- Carries a teaching rover's electronics, above and below, in students' view. 10 a year, used indoors.
- Datum: middle of the front rail; x right, y rearward, mm.
- M6 posts: (±165.1,0) (±165.1,330.2).
- M3 screws:
  - display (-95,0) (144,0) (-95,68) (144,68) (-95,138)
  - controller (-145.7,105.7) (-196.5,62.6) (-196.5,90.5)
  - video (-181,117) (-181,199) (-123,199)
  - converter (-191.5,28) (-131.5,46)
  - computer (17,154) (107,154) (17,230) (107,230)
  - regulator (42,336) (98,336)
  - bus bars (-130,259) (-130,311)
  - aerial (159,61) (193,61)
  - fuses (-162,264) (-100,214)
  - battery socket (-97,302) (-63,302)
  - camera bridge (±177,245) (±177,293)
- Panel units: 12 mm switches (-70,182) (-70,240); meter 45.5 x 26.5 at (-144.5,231); socket 22 x 11 at (-80,302); 6.35 mm antenna (189,105).
- Leads come up near (-40,275).
- Load: 4 kg.

Students have to see the units under the deck as well as those on it, so it is clear acrylic. A laser cuts the outline and all the openings in one go.

Thickness comes from sag. With all 40 N in the middle of the 330 mm span, and about 300 mm of width left after the cut-outs, 6 mm sheet sinks about 2 mm. A 4 mm sheet would sink over three times as much.

The units at the front reach furthest out, so the deck is 453 mm wide there and tapers to the rear over its 360 mm length. The front corners are rounded to 68 mm and the rear ones to 15.

The M3 holes are 3.4 mm. The laser's kerf in this thickness is only a few tenths of a millimetre, so it cuts them too, and nothing has to be drilled in the brittle sheet. The post holes are 6.6 mm.

A 30 x 50 mm window with 5 mm corners lets the leads through. The switch holes are 0.4 mm oversize and the battery socket's opening 0.3. There is also a 12 mm hole near the right front corner.

The part in OpenSCAD (millimetres):

```openscad
// Deck.

$fn = 96;

CLEAR_3 = 3.4;  // clearance holes, ISO 273 medium
CLEAR_6 = 6.6;
SECTION = 25.4;
RAIL_L = 304.8;
SPAN = RAIL_L + SECTION;
SHEET = 6;
DECK_FRONT = -8;
DECK_REAR = 352;
DECK_FRONT_HALF = 239;
DECK_REAR_HALF = 178;
DECK_FRONT_R = 68;
DECK_REAR_R = 15;
WINDOW_AT = [-40, 275];
WINDOW = [30, 50];
EYE_AT = [214, 44];
EYE_D = 12;
UPRIGHT_X = 177;
FOOT_SCREWS = [245, 293];
PANEL_AT = [24.5, 70];
BEZEL_SCREWS = [[-119.5, -70], [119.5, -70], [-119.5, -2], [119.5, -2], [-119.5, 68]];
UNO_AT = [-130.4, 55];
UNO_HOLES = [[15.3, 50.7], [66.1, 7.6], [66.1, 35.5]];
VIDEO_AT = [-152, 158];
VIDEO_HOLES = [[29, -41], [29, 41], [-29, 41]];
BUCK_AT = [-161.5, 37];
BUCK_HOLES = [[30, -9], [-30, 9]];
COMPUTER_AT = [62, 192];
COMPUTER_SCREWS = [45, 38];
METER_CUT = [45.5, 26.5];
METER_AT = [-144.5, 231];
BUS_AT = [-130, 285];
BUS_HOLES = 26;
SWITCH_AT = [[-70, 182], [-70, 240]];
SWITCH_BUSH = 12;
XT90 = [22, 11];
XT90_AT = [-80, 302];
XT90_SCREWS = 34;
FUSE_AT = [[-162, 264], [-100, 214]];  // main fuse and logic fuse
REGULATOR_AT = [70, 318];
REGULATOR_SCREWS = [[-28, 18], [28, 18]];
ANTENNA_AT = [189, 105];
PATCH_AT = [187, 61];
PATCH_HOLES = [-28, 6];
eps = 0.01;

function holes_of(place, holes) = [for (hole = holes) place + hole];

// A board that hangs solder side up.
function under_deck(place, holes) = [for (hole = holes) place + [-hole[0], hole[1]]];

CORNERS = [[-SPAN / 2, 0], [SPAN / 2, 0], [SPAN / 2, SPAN], [-SPAN / 2, SPAN]];
BEZEL_HOLES = holes_of(PANEL_AT, BEZEL_SCREWS);
STACK_HOLES = under_deck(UNO_AT, UNO_HOLES);
NUT_HOLES = concat(under_deck(VIDEO_AT, VIDEO_HOLES), under_deck(BUCK_AT, BUCK_HOLES));
COMPUTER_HOLES = [for (row = [-1, 1], side = [-1, 1]) [side * COMPUTER_SCREWS[0], row * COMPUTER_SCREWS[1]]];
UNIT_HOLES = concat(holes_of(COMPUTER_AT, COMPUTER_HOLES), holes_of(REGULATOR_AT, REGULATOR_SCREWS));
BUS_SCREWS = holes_of(BUS_AT, [[0, -BUS_HOLES], [0, BUS_HOLES]]);
TAB_HOLES = concat(holes_of(PATCH_AT, [for (x = PATCH_HOLES) [x, 0]]), FUSE_AT);
XT90_HOLES = holes_of(XT90_AT, [for (side = [-1, 1]) [side * XT90_SCREWS / 2, 0]]);
FOOT_HOLES = [for (side = [-1, 1], y = FOOT_SCREWS) [side * UPRIGHT_X, y]];
SMALL_HOLES = concat(BEZEL_HOLES, STACK_HOLES, NUT_HOLES, UNIT_HOLES, BUS_SCREWS, TAB_HOLES, XT90_HOLES, FOOT_HOLES);

module rounded_rectangle(size, r) {
    offset(r = r)
        square([size[0] - 2 * r, size[1] - 2 * r], center = true);
}

// Trapezoid with its corner arcs tangent to the slanted sides.
module deck_blank() {
    depth = DECK_REAR - DECK_FRONT;
    taper = DECK_FRONT_HALF - DECK_REAR_HALF;
    slant = norm([taper, depth]);
    front_x = DECK_FRONT_HALF - DECK_FRONT_R * (slant + taper) / depth;
    rear_x = DECK_REAR_HALF - DECK_REAR_R * (slant - taper) / depth;
    hull()
        for (side = [-1, 1]) {
            translate([side * front_x, DECK_FRONT + DECK_FRONT_R])
                circle(DECK_FRONT_R, $fn = 360);
            translate([side * rear_x, DECK_REAR - DECK_REAR_R])
                circle(DECK_REAR_R, $fn = 360);
        }
}

module deck_outline() {
    difference() {
        deck_blank();
        for (p = concat(CORNERS, [ANTENNA_AT]))
            translate(p) circle(d = CLEAR_6);
        for (p = SWITCH_AT)
            translate(p) circle(d = SWITCH_BUSH + 0.4);
        translate(EYE_AT) circle(d = EYE_D);
        translate(WINDOW_AT) rounded_rectangle(WINDOW, 5);
        translate(METER_AT) rounded_rectangle(METER_CUT, 1);
        translate(XT90_AT) rounded_rectangle([XT90[0] + 0.3, XT90[1] + 0.3], 2);
    }
}

module deck() {
    difference() {
        linear_extrude(SHEET) deck_outline();
        for (p = SMALL_HOLES)
            translate([p[0], p[1], -eps])
                cylinder(d = CLEAR_3, h = SHEET + 2 * eps);
    }
}

deck();
```
